Inside an actuator's 45 mm bore, this piece joins a ball nut to the thrust rod and guides both. From the nut's rear face, the nut is 32.5 mm across and 30 mm long, with an M26 x 1.5 nose to 42 mm and a grease inlet at 15 mm. There the rod butts on with the same thread, 7.5 mm long, and a 27.96 mm body from 52 mm. A split guide ring, 45 x 40 x 9.5 mm, should run far from the rod's bush, which lies from 57 to 72 mm ahead at full stroke. When retracted, a 34 mm boss ends 2.5 mm behind the nut, and a rubber stop faces the carrier 6 mm behind. At full stroke a front stop, bored to 35 mm as far as the bush, lies 49 mm ahead; the carrier bears a 3 mm rubber ring, 34.2 mm inside, for it. Two pads, 8 mm wide and 32 mm long, take 1.8 N m in a stall, and the rod 2.2 kN. The pads run in keyways of the bore, 8.5 mm wide, with floors 25.5 mm from the axis; seen from the front, these lie at the upper right and lower left, at 45 degrees. A 6 x 3 mm magnet rides along, for switches in a slot on the tube's right side, 26 degrees below the level. At full stroke a grease port under the tube lies in line with the nut's inlet. Yearly need: 400.

One M26 thread takes the nut's nose from one side and the rod from the other. The two butt together, so a push does not load the carrier's thread.

The body is turned from 6061 to 44 mm, 0.5 mm clear of the bore all round. A 5 mm skirt, bored to 35 mm, runs back over the boss. It lets the guide ring sit 62.6 mm from the rod's bush at full stroke, centre to centre. The skirt's end meets the rear stop after 1 mm of overrun, and the front shoulder with its rubber ring does the same. A 34 mm nose centres that ring.

A 28 mm pilot, 3 mm long, steadies the rod. Pockets on opposite sides hold the pads, with nearly 3 mm of wall left over the nut. A 2 mm hole with a conical mouth leads grease to the nut. An M4 set screw locks its thread, and the magnet has a pocket 3.5 mm deep.

The model, in FreeCAD:

```python
"""Nut carrier.

z = 0 is the skirt's rear end, 5 mm behind the nut's rear face, and z points toward the rod.
The pads lie along x; seen from the front, the piece is fitted turned 45 degrees anticlockwise from how it is drawn.
"""

import FreeCAD as App
import Part
from FreeCAD import Vector

STROKE = 300
OVERRUN = 1  # from each end of the working stroke to its bumper
COVER_T, HOUSING_T, CAP_T = 25, 45, 25
TUBE_X = COVER_T + HOUSING_T
FRONT_X = 163 + STROKE
CAP_X = FRONT_X - CAP_T
LEAD_IN = 0.5
REAR_SPIGOT = 6
FRONT_SPIGOT = 4
BOSS_D = 34
BUMPER_T = 3
NUT_L = 30
NUT_THREAD = 26
CARRIER_X = TUBE_X + REAR_SPIGOT + BUMPER_T + OVERRUN
CARRIER_SHOULDER = CAP_X - FRONT_SPIGOT - BUMPER_T - OVERRUN - STROKE - CARRIER_X
CARRIER_D, CARRIER_L, CARRIER_BORE, CARRIER_PILOT = 44, 59.5, 32.7, 3  # its nose stays clear of the rod bush with the bumper squeezed by a stall
SKIRT_BORE, SKIRT_L = 35, 5  # the skirt runs over the bearing boss, so that the guide ring stands far from the bush
NUT_SEAT = SKIRT_L + NUT_L
GUIDE_GROOVE_D = 40
GUIDE_GROOVE = 9.7
GUIDE_AT = 2
PAD_W = 8
PAD_L = 32
PAD_H = 5.5
PAD_FLOOR = 19.3
PAD_AT = 31
MAGNET_D = 6
MAGNET_POCKET = 3.5
MAGNET_AT = 43
LOCK_AT = 41
CARRIER_TURN = 45
DOWNWARD, MAGNET_TURN = 270 - CARRIER_TURN, -26 - CARRIER_TURN  # the magnet faces a side slot, which is open along the whole stroke
GREASE_D = 2
GREASE_CONE = 4
GREASE_AT = SKIRT_L + NUT_L / 2
ROD_SIZE = 28


def rims(part, d, *levels):
    """The full circles of that diameter at these heights."""
    circles = [e for e in part.Edges if isinstance(e.Curve, Part.Circle) and e.isClosed()]
    return [e for e in circles if abs(2 * e.Curve.Radius - d) < 1e-4 and any(abs(e.Curve.Center.z - z) < 1e-4 for z in levels)]


def half_section(*points):
    """A face to revolve about z, from its corners (diameter, z)."""
    corners = [Vector(d / 2, 0, z) for d, z in points]
    return Part.Face(Part.makePolygon(corners + corners[:1]))


def radial(r, z, turn=0):
    """A place whose z points outward, along x turned so far about the axis."""
    return (App.Placement(Vector(0, 0, 0), App.Rotation(Vector(0, 0, 1), turn))
            * App.Placement(Vector(r, 0, z), App.Rotation(Vector(0, 1, 0), 90)))


def drill(r, depth, place):
    """A hole's cylinder, down from that place and 1 mm proud of it."""
    return Part.makeCylinder(r, depth + 1, Vector(0, 0, -depth)).transformed(place.toMatrix())


carrier = half_section((SKIRT_BORE, 0), (CARRIER_D, 0), (CARRIER_D, GUIDE_AT), (GUIDE_GROOVE_D, GUIDE_AT), (GUIDE_GROOVE_D, GUIDE_AT + GUIDE_GROOVE),
                       (CARRIER_D, GUIDE_AT + GUIDE_GROOVE), (CARRIER_D, CARRIER_SHOULDER), (BOSS_D, CARRIER_SHOULDER), (BOSS_D, CARRIER_L),
                       (ROD_SIZE, CARRIER_L), (ROD_SIZE, CARRIER_L - CARRIER_PILOT), (NUT_THREAD, CARRIER_L - CARRIER_PILOT), (NUT_THREAD, NUT_SEAT),
                       (CARRIER_BORE, NUT_SEAT), (CARRIER_BORE, SKIRT_L), (SKIRT_BORE, SKIRT_L)).revolve(Vector(0, 0, 0), Vector(0, 0, 1), 360)
carrier = carrier.makeChamfer(LEAD_IN, rims(carrier, CARRIER_D, 0, CARRIER_SHOULDER) + rims(carrier, BOSS_D, CARRIER_L)
                              + rims(carrier, CARRIER_BORE, SKIRT_L) + rims(carrier, ROD_SIZE, CARRIER_L))

side = PAD_W / 2
low, high = PAD_AT - (PAD_L - PAD_W) / 2, PAD_AT + (PAD_L - PAD_W) / 2
a, b = Vector(PAD_FLOOR, -side, low), Vector(PAD_FLOOR, -side, high)
c, d = Vector(PAD_FLOOR, side, high), Vector(PAD_FLOOR, side, low)
slot = Part.Wire([
    Part.LineSegment(a, b).toShape(),
    Part.Arc(b, Vector(PAD_FLOOR, 0, high + side), c).toShape(),
    Part.LineSegment(c, d).toShape(),
    Part.Arc(d, Vector(PAD_FLOOR, 0, low - side), a).toShape(),
])
pocket = Part.Face(slot).extrude(Vector(PAD_H, 0, 0))
for turn in (0, 180):  # pockets for the guide pads
    carrier = carrier.cut(pocket.rotated(Vector(0, 0, 0), Vector(0, 0, 1), turn))

carrier = carrier.cut(drill(MAGNET_D / 2 + 0.05, MAGNET_POCKET, radial(CARRIER_D / 2, MAGNET_AT, MAGNET_TURN)))
carrier = carrier.cut(drill(4 / 2, CARRIER_D / 4, radial(CARRIER_D / 2, LOCK_AT, DOWNWARD)))

# a grease gun's needle seats in the cone and feeds the nut's groove
grease = radial(CARRIER_D / 2, GREASE_AT, DOWNWARD)
carrier = carrier.cut(drill(GREASE_D / 2, CARRIER_D / 4, grease))
cone = Part.makeCone(0, GREASE_CONE, GREASE_CONE, Vector(0, 0, -GREASE_CONE / 2))  # 90 degrees, GREASE_CONE wide at the surface
carrier = carrier.cut(cone.transformed(grease.toMatrix()))

result = carrier
Part.show(result)
```
